Two of these bridge the 540 mm between the front and rear rails of a laser table and carry the stand for its optics, ten a year in all. The end rails are 45 mm high with flush tops and send an M8 screw into each end on the centre line; on top stand two 45 mm square legs with M8 threads in their ends, 107.5 mm either side of the middle. A flat plate lies tight against the underside, and the more heavily loaded rail carries 100 N, under which it should sag less than 0.05 mm so that the beam stays aligned.

Stiffness is the only real demand. A 45 mm slotted profile in 6063-T6 has about 17 cm⁴. With 50 N under each leg, 162.5 mm from the ends, the middle sags Fa(3L² − 4a²)/24EI, about 0.02 mm. It also lies flush with its neighbours, so nothing bigger is needed.

I saw it to 540 mm and tap the core M8 at both ends, 22 mm deep, for the screws from the outer rails.

The legs are fixed from below by screws through 9 mm holes, 215 mm apart. The plate underneath leaves no room for heads. So I open the lower slot's lips to 14 mm and let each head sink to the slot's floor, 12.2 mm up, where an 8 mm high head disappears.

CAD program (CadQuery, mm):

```python
"""Cross rail. It runs along z from the middle of one end, with y upward, so FRONT is its underside."""

import cadquery as cq

UP = (0, 0, 1)
DOWN = (0, 0, -1)
RIGHT = (1, 0, 0)
FRONT = (0, -1, 0)
CLEAR = {3: 3.4, 4: 4.5, 5: 5.5, 6: 6.6, 8: 9, 12: 13.5}
COUNTERBORE = {3: 6, 4: 8, 5: 10, 6: 11, 8: 14}
P, P_RADIUS, SLOT_W, SLOT_LIP, SLOT_DEEP, SLOT_ROOM, SLOT_WALL, CORE_D, VOID = 45, 3, 8.2, 4.5, 12.2, 24, 8, 6.8, 6.5
HALF = P / 2
VOID_AT = HALF - 2 - VOID / 2
SLOT_FLOOR = HALF - SLOT_DEEP
END_THREAD = 22
TABLE_D = 630
SHORT_RAIL = TABLE_D - 2 * P
SUPPORT_LEG_Y = 107.5


def profile(length, tapped=()):
    """A length of profile along z, its core tapped M8 at the ends that look along tapped."""
    heel = SLOT_ROOM / 2 - (SLOT_DEEP - SLOT_WALL)
    side = [(HALF, SLOT_W / 2), (HALF - SLOT_LIP, SLOT_W / 2), (HALF - SLOT_LIP, SLOT_ROOM / 2), (HALF - SLOT_WALL, SLOT_ROOM / 2), (SLOT_FLOOR, heel)]
    slot = cq.Workplane("XY").polyline(side + [(x, -y) for x, y in side[::-1]]).close().extrude(length)

    body = cq.Workplane("XY").rect(P, P).extrude(length).edges("|Z").fillet(P_RADIUS)
    for i in range(4):
        body = body.cut(slot.rotate((0, 0, 0), UP, 90 * i))
    body = (
        body.faces(">Z").workplane()
        .rarray(2 * VOID_AT, 2 * VOID_AT, 2, 2).rect(VOID, VOID).cutThruAll()
        .faces(">Z").workplane().hole(CORE_D)
    )
    for way in tapped:
        end = cq.Workplane(cq.Plane((0, 0, length * (way == UP)), RIGHT, way))
        body = body.copyWorkplane(end).hole(8, END_THREAD)
    return body


def bolt_holes(body, way, places):
    """Cross holes in a profile for M8 bolts, whose heads sink to the floor of the slot that looks along way."""
    face = cq.Workplane(cq.Plane((way[0] * HALF, way[1] * HALF, 0), UP, way))
    return (
        body.copyWorkplane(face)
        .pushPoints([(z, 0) for z in places])
        .cboreHole(CLEAR[8], COUNTERBORE[8], SLOT_LIP, P - SLOT_WALL)
    )


bar = profile(SHORT_RAIL, (UP, DOWN))
bar = bolt_holes(bar, FRONT, [SHORT_RAIL / 2 + s * SUPPORT_LEG_Y for s in (-1, 1)])

result = bar
```
